- Anchor for the lanyard of a coupler's safety pin, so that the pin can't get lost.
- Sits on top of a steel sleeve, 66.5 mm outside and 63.5 mm long, and is welded to it.
- Free length along the sleeve's top: from 14 mm to 58 mm from its rear edge.
- The lanyard is 1.5 mm stainless wire, looped through and crimped.
- Load: the 22 g pin swinging on the road, and tugs by hand.
- Outdoors; it is painted together with the sleeve.
- 20,000 a year.

The load is small, so ease of stamping and welding decides the shape. I use 4 mm S235 strip, stood on edge along the sleeve. Its 28 mm base fits the free length and gives room for a fillet weld on each side, so that a sideways tug can't fold it over.

The eye is 5 mm across. That passes the wire loop with paint in the hole, and it is more than one strip thickness, so the punch lasts. It sits 9 mm above the base, clear of the weld.

The outline narrows to a 9 mm radius round the eye, which leaves about 7 mm of steel above it. The other corners are rounded and the piece is tumbled, since hands pass close to it.

CAD program (CadQuery, mm):

```python
"""Collar lug."""

import cadquery as cq

STRIP = 4
COLLAR_LUG = [(-14, 0, 2), (14, 0, 2), (14, 10, 3), (0, 21, 9), (-14, 10, 3)]
EYE_D, EYE_Y = 5, 9  # for the safety pin's lanyard


def rounded(corners):
    """A plate from corners (x, y, radius)."""
    shape = cq.Workplane("XY").polyline([(x, y) for x, y, _ in corners]).close().extrude(STRIP)
    for x, y, r in corners:
        if r:
            corner = cq.selectors.NearestToPointSelector((x, y, STRIP / 2))
            shape = shape.edges("|Z").edges(corner).fillet(r)
    return shape


lug = (
    rounded(COLLAR_LUG)
    .faces(">Z")
    .workplane(origin=(0, EYE_Y, 0))
    .hole(EYE_D)
)

result = lug
```
